Design the comb of a large display music box. It is scenery: it has to look as if it plays, but must never touch the cylinder, whose music is recorded.

All positions are from the cylinder's axis, which is level.

- The cylinder's 2 mm pins are set on a grid of 47 tracks at 6.4 mm pitch, centred on the middle. Their tips turn at 52 mm radius, at 5 rpm.
- The comb stands upright below the axis, under the pins, and clears them by about 1 mm.
- It is clamped to a flat bed whose front face is 2 mm behind the axis. The bed reaches from 112 to 157 mm below it.
- Four M8 screws sit 125 mm below the axis, at 43 and 129 mm to each side.
- Viewers see it through glass from a few metres. The air is sometimes damp.
- Three are built a year.

Every pin track gets its own tooth, so there are 47 at 6.4 mm pitch. Slots of 1.8 mm leave teeth 4.6 mm wide, and the whole comb is 299 mm across. The tips end 53 mm below the axis, 1 mm short of the pins.

A real comb has longer teeth at the bass end. I let the line of the slot ends climb by 12 mm across the width, which shortens the teeth from about 59 to 47 mm. The slots end in full radii and all stop above the bed, so each tooth stands free.

With no plucking there is no need for spring steel. Brass sheet, 1.5 mm thick, matches its surroundings, and its front face stays within 0.5 mm of the axis plane. The laser cuts teeth and four 9 mm screw holes in one go. Polish and lacquer keep it bright.

The part in build123d (millimetres):

```python
"""Comb, seen from the front: x from its middle, y upward with the cylinder's axis at 651, z forward from the bed's face."""

import math
from collections import namedtuple
from build123d import *

Z = Vector(0, 0, 1)
CLEAR = {2.5: 2.9, 3: 3.4, 4: 4.5, 5: 5.5, 6: 6.6, 8: 9, 12: 13.5}
CYLINDER = (-28, 651)
CYLINDER_BORE = 80
PIN_L = 12
COMB_TEETH, COMB_PITCH, COMB_T, COMB_SLOT, COMB_FOOT, COMB_ROOTS = 47, 6.4, 1.5, 1.8, 505, (540, 552)
COMB_TIP = CYLINDER[1] - CYLINDER_BORE / 2 - PIN_L - 1  # the pins clear the silent comb by 1
COMB_SCREWS = [(x, 526) for x in (-129, -43, 43, 129)]
Bow = namedtuple("Bow", "x y r")  # a corner that is reached by an arc, anticlockwise if r is positive


def outline(*corners):
    """A face through (x, y) corners; (x, y, r) is rounded."""
    spots, ends, edges = [Vector(c[0], c[1]) for c in corners], [], []
    for k, (corner, b) in enumerate(zip(corners, spots)):
        if len(corner) == 3 and not isinstance(corner, Bow):
            u, v = (spots[k - 1] - b).normalized(), (spots[(k + 1) % len(spots)] - b).normalized()
            half = math.radians(u.get_angle(v)) / 2
            ends.append((b + u * (corner[2] / math.tan(half)), b + (u + v).normalized() * (corner[2] / math.sin(half) - corner[2]), b + v * (corner[2] / math.tan(half))))
        else:
            ends.append((b,))
    for k, (corner, end) in enumerate(zip(corners, ends)):
        a, b = ends[k - 1][-1], end[0]
        if isinstance(corner, Bow):
            rise = abs(corner.r) - math.sqrt(max(corner.r**2 - (b - a).length ** 2 / 4, 0))
            edges.append(Edge.make_three_point_arc(a, (a + b) / 2 + (b - a).normalized().cross(Z) * math.copysign(rise, corner.r), b))
        elif (b - a).length > 1e-6:
            edges.append(Edge.make_line(a, b))
        if len(end) == 3:
            edges.append(Edge.make_three_point_arc(*end))
    face = Face(Wire(edges))
    return face if face.normal_at().Z > 0 else -face


def flat_holes(points, d):
    """Holes in the sketch in work."""
    with Locations(*[tuple(p) for p in points]):
        Circle(d / 2, mode=Mode.SUBTRACT)


COMB_HALF = (COMB_TEETH * COMB_PITCH - COMB_SLOT) / 2


def comb_root(x):
    return sum(COMB_ROOTS) / 2 + (COMB_ROOTS[1] - COMB_ROOTS[0]) * x / (2 * COMB_HALF)


r, gaps = COMB_SLOT / 2, [COMB_PITCH * (COMB_TEETH / 2 - k) for k in range(1, COMB_TEETH)]
slots = [corner for x in gaps for corner in ((x + r, COMB_TIP), (x + r, comb_root(x)), Bow(x - r, comb_root(x), -r), (x - r, COMB_TIP))]
with BuildPart() as comb:
    with BuildSketch():
        add(outline((-COMB_HALF, COMB_FOOT), (COMB_HALF, COMB_FOOT), (COMB_HALF, COMB_TIP), *slots, (-COMB_HALF, COMB_TIP)))
        flat_holes(COMB_SCREWS, CLEAR[8])
    extrude(amount=COMB_T)

result = comb.part
```
